Job: the closing blade of a small vacuum butterfly valve, with the stem that turns it. All distances are from the pipe's axis, along the stem.

The blade shuts in a rubber seat with a 23 mm bore, flats at 9.1 mm and two 11.2 mm stem holes. Upwards, the stem runs in a 12.1 mm bush from 14.5 to 32.5 mm. The handle's hub has a 9.5 mm square socket from 38 to 49.5 mm, with 3.5 mm of free depth above, and rests on the stem at 38. Downwards, a 12.1 mm cup begins at 14.5 and has its floor at 20.1 mm.

Shut, the blade takes 16 bar from either side, about 720 N. The handle can put 13 N m on the stem. Open, at least 150 mm² of the bore must stay free. The seat is stretched over the lower end in one piece, and nothing may trap gas. Yearly need: 3,000.

Nothing may trap gas, so blade, stem and pivot are one piece of 304 without screws. Bar of 25 mm would mostly become chips round a 12 mm stem, so I start from a forging, turn it on a centre and mill the faces.

The rim is part of a 24 mm sphere, 0.5 mm a side larger than the seat's bore. The web is 5 mm thick. The pressure bends it to only about 45 MPa, but its edges are rounded 1.5 mm to spare the rubber, and about 2 mm of sphere must remain. Open, it leaves roughly 225 mm² in the 23 mm bore.

Shoulders at 9.8 mm press 0.7 mm into the seat's flats. Stem and pivot are 11.95 mm, a running fit in 12.1. The pivot ends at 20 mm with a 0.8 mm radius, short and smooth for the seat to pass.

The top 12 mm is a 9.4 mm square with a lead-in. At 13 N m it sees some 75 MPa in torsion.

The model, in build123d:

```python
"""Disc."""

from build123d import *

BORE_D = 23
EDGE = 0.3
DISC_D, DISC_T, RIM_ROUND = BORE_D + 1, 5, 1.5  # shut, the rim presses into the seat all round
SHOULDER, WEB_H, WEB_FILLET = 9.8, 14, 3
STEM_D, STEM_TOP, STEM_CHAMFER = 11.95, 50, 0.8
PIVOT_END, PIVOT_ROUND = 20, 0.8  # short and round, so that the seat can be pulled over it
SQUARE, SQUARE_L, SQUARE_PLAY = 9.5, 12, 0.1


def corner(sketch, u, v):
    return sketch.vertices().sort_by_distance((u, v))[0]


with BuildPart() as disc:
    with BuildSketch(Plane.XZ) as section:
        Circle(DISC_D / 2)
        Rectangle(DISC_D, 2 * SHOULDER, align=(Align.MIN, Align.CENTER), mode=Mode.INTERSECT)
        with Locations((0, -PIVOT_END)):
            Rectangle(STEM_D / 2, PIVOT_END + STEM_TOP, align=Align.MIN)
        chamfer(corner(section, STEM_D / 2, STEM_TOP), STEM_CHAMFER)
        fillet(corner(section, STEM_D / 2, -PIVOT_END), PIVOT_ROUND)
    revolve()
    # The ball is thinned to a web; its rim stays spherical, and every edge that wipes the seat is rounded
    with BuildSketch(Plane.YZ):
        with GridLocations(DISC_D + DISC_T, 0, 2, 1):
            RectangleRounded(DISC_D, WEB_H, WEB_FILLET)
    extrude(amount=DISC_D, both=True, mode=Mode.SUBTRACT)
    rim = disc.faces().filter_by(GeomType.SPHERE).edges()
    fillet(rim.filter_by_position(Axis.Z, EDGE - SHOULDER, SHOULDER - EDGE), RIM_ROUND)
    # Four flats, each with a lead-in for the hub
    flat = (SQUARE - SQUARE_PLAY) / 2
    with BuildSketch(Plane.XZ, Plane.YZ):
        Polygon((flat, STEM_TOP - SQUARE_L), (STEM_D, STEM_TOP - SQUARE_L), (STEM_D, STEM_TOP),
                (flat - STEM_CHAMFER, STEM_TOP), (flat, STEM_TOP - STEM_CHAMFER), align=None)
        mirror(about=Plane.YZ)
    extrude(amount=STEM_D, both=True, mode=Mode.SUBTRACT)

result = disc.part
```
